- Shows the pressure, volume, temperature limits and serial number of an air receiver for its whole life.
- Fixed by four 3.2 mm blind rivets with 6.5 mm heads, on a grid 92 mm wide and 60 mm high.
- Lies on a flat steel face 112 mm wide and 90 mm high, and should not overhang it.
- Goes on last, after the vessel's hot treatments.
- Damp rooms or outdoors under a roof, -20 to +100 °C, wiped now and then with an oily rag.
- No load but handling.
- 1,500 a year, each with its own serial number.

Damp and long life call for a metal that does not rust. The plate is 1 mm aluminium 5052-H32, laser cut and anodised 10 micrometres thick. Since it goes on last, no furnace or bath heat reaches it.

It measures 105 x 74 mm. That puts its edges 6.5 and 7 mm beyond the rivet centres, so each 6.5 mm head sits fully on the plate with at least 3 mm to spare, and the plate stays inside the flat face all round. Between the upper and lower rivet heads, a band 53 mm high is free for the text across the full width. A blank plate would show none of its data, and ink on its surface could wear off under the oily rag. So after anodising, and before the plate is riveted on, the pressure, volume, temperature limits and its own serial number are laser engraved in that band, 0.1 mm deep and in characters at least 3 mm high: that cuts through the anodising into the metal, where the rag cannot wipe it off. The alloy stands up to damp where the characters lay it bare. The program leaves the text out, as it differs from plate to plate.

The holes are 3.3 mm, a close fit on the 3.2 mm rivets that still lets all four enter. Corners of 4 mm radius do not catch a rag or a hand.

The part in CadQuery (millimetres):

```python
"""Data plate. Its text, which differs on each, is laser engraved 0.1 deep in the front after anodising."""

import cadquery as cq

TAG_W, TAG_H, TAG_T, TAG_R = 105, 74, 1, 4
RIVET_GRID = (92, 60, 2, 2)
RIVET_HOLE = 3.3

result = (
    cq.Workplane("XY")
    .box(TAG_W, TAG_H, TAG_T, centered=(True, True, False))
    .edges("|Z")
    .fillet(TAG_R)
    .faces(">Z")
    .workplane(origin=(0, 0, TAG_T))
    .rarray(*RIVET_GRID)
    .hole(RIVET_HOLE)
)
```
